- A cover on the deck of an inspection robot. It wraps the front and flanks of the arm's pedestal and shields the lidar's back.
- Datum: the arm's vertical axis, at deck level.
- Pedestal cover: 120 in radius, to be left free and open toward the rear.
- Lidar: axis 295 ahead, 96 across, top at 84. It needs its view only forward and to the sides.
- The turning shoulder sweeps everything above 129.
- The cover lifts off with its deck panel, which ends 183 to either side and 5 ahead of the axis.
- A separate liner closes the inside, with a plinth 6 high under the front and flanks. It offers four screw points at height 13: two in front, 109 off the centreline; one in each flank, 158 ahead.
- Drips, oil, knocks from hands.
- 60 a year.

Sloping walls, a niche and a U-shaped plan would need a costly mould, and 60 a year don't pay for one. Sintered PA12 takes the shape as it is, stands knocks and oil, and can be painted.

The shell is 3 thick, 360 wide, 244 long and 110 high. That keeps it 3 inside the deck panel's sides and 19 under the sweeping shoulder.

Its middle is open over 256, which leaves 8 on each side of the pedestal cover, and the opening runs out at the tail. The inner side has no wall, because the liner closes it.

The lidar's back reaches 4 past the front face, so a niche 104 wide and 86 high lets it in with 2 above.

The lower edge is cut back by 6 along the front and flanks, to stand on the liner's plinth. Four 3.4 holes meet the screw points. The flanks lean in and turn in by 8.5 degrees toward the tail; the top has a shallow recess 200 wide.

The model, in build123d:

```python
"""Front fairing, drawn in its place on the robot. The origin is on the ground under the robot's middle; z points up and the nose to -y.
The datum, the arm's axis at deck level, is at (0, -154, 535)."""

import functools
import math
from collections import namedtuple
from build123d import *

LENGTH = 1000
WIDTH = 536
DECK_Z = 535
FAIRING_X, FAIRING_Y, FAIRING_TAIL, FAIRING_R = 180, -405, -161, 25
FACET_Y, FACET_TOP_Y, FACET_ANGLE = -228, -250, 8.5  # where the fairing's flanks turn in toward its tail
FAIRING_BAND_Z, FAIRING_Z, FAIRING_LEAN, FAIRING_RAKE = 555, 645, 17, 82
FAIRING_IN_X, FAIRING_IN_Y = 128, -345
NOTCH_X, NOTCH_Z, NICHE_X, NICHE_Z = 100, 637, 52, 621
PLINTH_H, PLINTH_Y = 6, -226
FAIRING_SCREW_Z, FAIRING_SCREW_X, FAIRING_SCREW_Y = 548, 109, -312
COVER_T = 3  # wall of the printed covers
TAP_DRILL = {2.5: 2.05, 3: 2.5, 4: 3.3, 5: 4.2, 6: 5, 8: 6.8, 10: 8.5}
STAND = (Align.CENTER, Align.CENTER, Align.MIN)
HANG = (Align.CENTER, Align.CENTER, Align.MAX)


def outline(points, plane=Plane.XY):
    """A face through (u, v) points. A third number rounds that corner, or chamfers it if negative."""
    if sum(a[0] * b[1] - a[1] * b[0] for a, b in zip(points, points[1:] + points[:1])) < 0:
        points = points[::-1]
    with BuildSketch(plane) as sketch:
        with BuildLine():
            Polyline([p[:2] for p in points], close=True)
        make_face()
        for u, v, *size in points:
            if size and size[0]:
                corner = sketch.vertices().sort_by_distance((u, v, 0))[0]
                fillet(corner, size[0]) if size[0] > 0 else chamfer(corner, -size[0])
    return sketch.sketch


def both_sides(points):
    """An outline that is symmetric about u = 0, from its right half."""
    return points + [(-u, *rest) for u, *rest in points[::-1]]


Bore = namedtuple("Bore", "at along d depth thread pilot sink reamed fine", defaults=(False, 0, 0, False, 0))


def mouth(hole, back=0):
    """The place of a screw in a hole: z points out of it."""
    return Plane(Vector(hole.at) - Vector(hole.along) * back, z_dir=-Vector(hole.along)).location


def drill(holes):
    """Cuts holes in the part that is being built."""
    for kind in dict.fromkeys(h[2:] for h in holes):
        d, depth, thread, pilot, sink, *_ = kind
        with Locations(*[mouth(h) for h in holes if h[2:] == kind]):
            Cylinder(d / 2, depth, align=HANG, mode=Mode.SUBTRACT)
            if thread and pilot:
                Cylinder(TAP_DRILL[d] / 2, pilot, align=HANG, mode=Mode.SUBTRACT)
            if sink:
                Cone(d / 2, sink / 2, (sink - d) / 2, align=HANG, mode=Mode.SUBTRACT)


@functools.cache
def fairing_body(wall):
    """The front fairing as a solid, or the room that lies a wall inside it."""
    rows = [(DECK_Z, 0, FACET_Y), (FAIRING_BAND_Z, 0, FACET_Y), (FAIRING_Z - 3, FAIRING_LEAN, FACET_TOP_Y), (FAIRING_Z, FAIRING_LEAN + 3, FACET_TOP_Y)]
    if wall:
        rows = [(DECK_Z, wall, FACET_Y), (FAIRING_BAND_Z, wall, FACET_Y), (FAIRING_Z - wall, FAIRING_LEAN + wall, FACET_TOP_Y)]
    slope, turn = FAIRING_RAKE / (FAIRING_Z - DECK_Z), math.tan(math.radians(FACET_ANGLE))
    tail = FAIRING_TAIL - wall * math.hypot(1, slope)
    plans = [outline(both_sides([(FAIRING_X - inset, FAIRING_Y + inset, FAIRING_R - wall), (FAIRING_X - inset, y), (FAIRING_X - inset + y * turn, 0)]), Plane.XY.offset(z)) for z, inset, y in rows]
    with BuildPart() as body:
        loft(plans, ruled=True)
        split(bisect_by=Plane((0, tail, DECK_Z), z_dir=(0, 1, slope)), keep=Keep.BOTTOM)
        with Locations((0, 0, NOTCH_Z - wall)):
            Box(2 * (NOTCH_X + wall), LENGTH, 50, align=STAND, mode=Mode.SUBTRACT)
    return body.part


def fairing_opening(grow):
    return Pos(0, 0, DECK_Z - 1) * extrude(RectangleRounded(2 * (FAIRING_IN_X + grow), -2 * (FAIRING_IN_Y - grow), 12 + grow), 150)


FAIRING_HOLES = [Bore(at, along, 3.4, COVER_T + 1) for side in (-1, 1) for at, along in (
    ((side * FAIRING_SCREW_X, FAIRING_Y, FAIRING_SCREW_Z), (0, 1, 0)), ((side * FAIRING_X, FAIRING_SCREW_Y, FAIRING_SCREW_Z), (-side, 0, 0)))]

outside, room, opening = fairing_body(0), fairing_body(COVER_T), fairing_opening(0)
with BuildPart() as fairing:
    add(outside)
    add([room, opening], mode=Mode.SUBTRACT)
    with Locations((0, FAIRING_Y, 0)):
        Box(2 * NICHE_X, 60, NICHE_Z, align=STAND, mode=Mode.SUBTRACT)
        Box(WIDTH, 2 * (PLINTH_Y - FAIRING_Y), DECK_Z + PLINTH_H, align=STAND, mode=Mode.SUBTRACT)
    drill(FAIRING_HOLES)

result = fairing.part
```
